Inside a low-pressure gauge, a small shaft turns the push of the capsule into a sideways push on a gear sector. Friction here shows directly as reading error.

Use the middle of the shaft's axis as datum.
- **Bearings:** two M2 screws with 90° cone points, one at each end, adjustable along the axis. They sit in lugs with inner faces 16 mm apart.
- **Feeler pin:** M1.6 x 0.35, crossing the axis 4.0 mm below the datum. Its ball is 5 mm out and carries up to 0.3 N.
- **Arm pin:** same thread, 3.2 mm above the datum, at 90° to the first. Its ball is 6.5 mm out and carries up to 0.25 N. Both pins are screwed in or out for setting.
- **Room:** a plate lies 2.47 mm from the axis on one side.

It swings 18°, or 27° between stops, in dry air without oil. Build rate 8,000 a year.

Friction torque grows with bearing radius, so the shaft runs on the points of the two cones. Each end has a 118° centre, 1.8 mm across. Being blunter than the 90° screws, it touches them only near their tips.

The body is plain 3.5 mm bright bar in 303, which cuts cleanly for small threads. It is faced and centred at both ends, then drilled and tapped in a jig that sets the two holes square to each other. At this diameter each M1.6 hole has ten pitches of thread and 0.95 mm of metal on either side. The nearby plate stays more than 0.7 mm away.

Length is 15 mm, leaving 0.5 mm to each lug, so only the points can touch. The loads are a few tenths of a newton, so strength decides nothing here; thread length and room do.

CAD program (build123d, mm):

```python
"""Rocking shaft. Along Y, with the feeler's hole along X and the arm's along Z."""

from math import cos, radians, sin, tan
from build123d import *

CAPSULE_Y = 16
LUG_Y = (12, 28)
ROCKER_D = 3.5
ROCKER_L = 15
CENTRE_D, CENTRE_ANGLE = 1.8, 118  # blunter than the pivots, which bear on their points
ARM_OFFSET = 4.2
PIN_D = 1.6
MODULE, PINION_TEETH, SECTOR_TEETH = 0.3, 12, 120
ARBOR_ANGLE = 106


def polar(r, angle):
    return r * cos(radians(angle)), r * sin(radians(angle))


ROCKER_Y = sum(LUG_Y) / 2
ARBOR_X, ARBOR_Y = polar(MODULE * (PINION_TEETH + SECTOR_TEETH) / 2, ARBOR_ANGLE)
ARM_Y = ARBOR_Y + ARM_OFFSET
CENTRE_DEPTH = CENTRE_D / 2 / tan(radians(CENTRE_ANGLE / 2))

with BuildPart() as shaft:
    with BuildSketch():  # a centre in each end
        Polygon((0, 0), (ROCKER_D / 2, 0), (ROCKER_D / 2, ROCKER_L / 2), (CENTRE_D / 2, ROCKER_L / 2),
                (0, ROCKER_L / 2 - CENTRE_DEPTH), align=None)
        mirror(about=Plane.XZ)
    revolve(axis=Axis.Y)
    with Locations(Plane((0, CAPSULE_Y - ROCKER_Y, 0), z_dir=(1, 0, 0)), (0, ARM_Y - ROCKER_Y)):
        Hole(PIN_D / 2)

result = shaft.part
```
